The suction fan of a window cleaning robot draws air through an opening in the chassis floor. This part closes the gap between that floor and the underside of the fan housing.
- The gap is 2.1 mm. Screw bosses fix it, so nothing here may push the fan out of place.
- The floor's opening is 60.2 mm across, concentric with the fan.
- A low ring on the floor, 75 mm inside and 1.2 mm high, surrounds the place.
- The housing's underside is flat out to 85 mm across.
- Pressure difference 2.8 kPa, inward.
- The fan turns at 18,500 rpm; its hum should not pass into the floor more than it must.
- Damp, dusty air; 60,000 a year.

A small fixed gap, low pressure and vibration all point to soft foam, cut as a plain ring on a steel-rule die.

The ring is 3 mm thick. In the 2.1 mm gap it is squeezed by 30 %, enough to follow moulded faces that aren't quite flat, while soft foam at that squeeze pushes little against the fan.

It is 74 mm outside, which drops into the 75 mm locating ring without glue, and 62 mm inside, clear of the 60.2 mm opening, so no foam hangs in the air stream. That leaves a sealing width of 6 mm. Suction pulls the ring inward, and the squeeze between the two faces holds it.

CAD program (build123d, mm):

```python
"""Fan gasket."""

import math
from build123d import *

FINE_DRAFT = 0.5
GASKET_D, GASKET_BORE, GASKET_T = 74, 62, 3


def turned(*profile, mode=Mode.ADD):
    """Revolves a profile of (radius, z) about the Z axis."""
    with BuildPart() as feature:
        with BuildSketch(Plane.XZ):
            with BuildLine():
                Polyline(*profile, close=True)
            make_face()
        revolve(axis=Axis.Z)
    add(feature.part, mode=mode)


def lean(height, draft=FINE_DRAFT):
    return abs(height) * math.tan(math.radians(draft))


def boss(d, z0, z1, draft=FINE_DRAFT, mode=Mode.ADD):
    """A round boss or hole, d across at z0, that narrows toward z1."""
    turned((0, z0), (d / 2, z0), (d / 2 - lean(z1 - z0, draft), z1), (0, z1), mode=mode)


def hole(d, z0, z1):
    boss(d, z0, z1, 0, Mode.SUBTRACT)


with BuildPart() as gasket:
    boss(GASKET_D, 0, GASKET_T, 0)
    hole(GASKET_BORE, 0, GASKET_T)

result = gasket.part
```
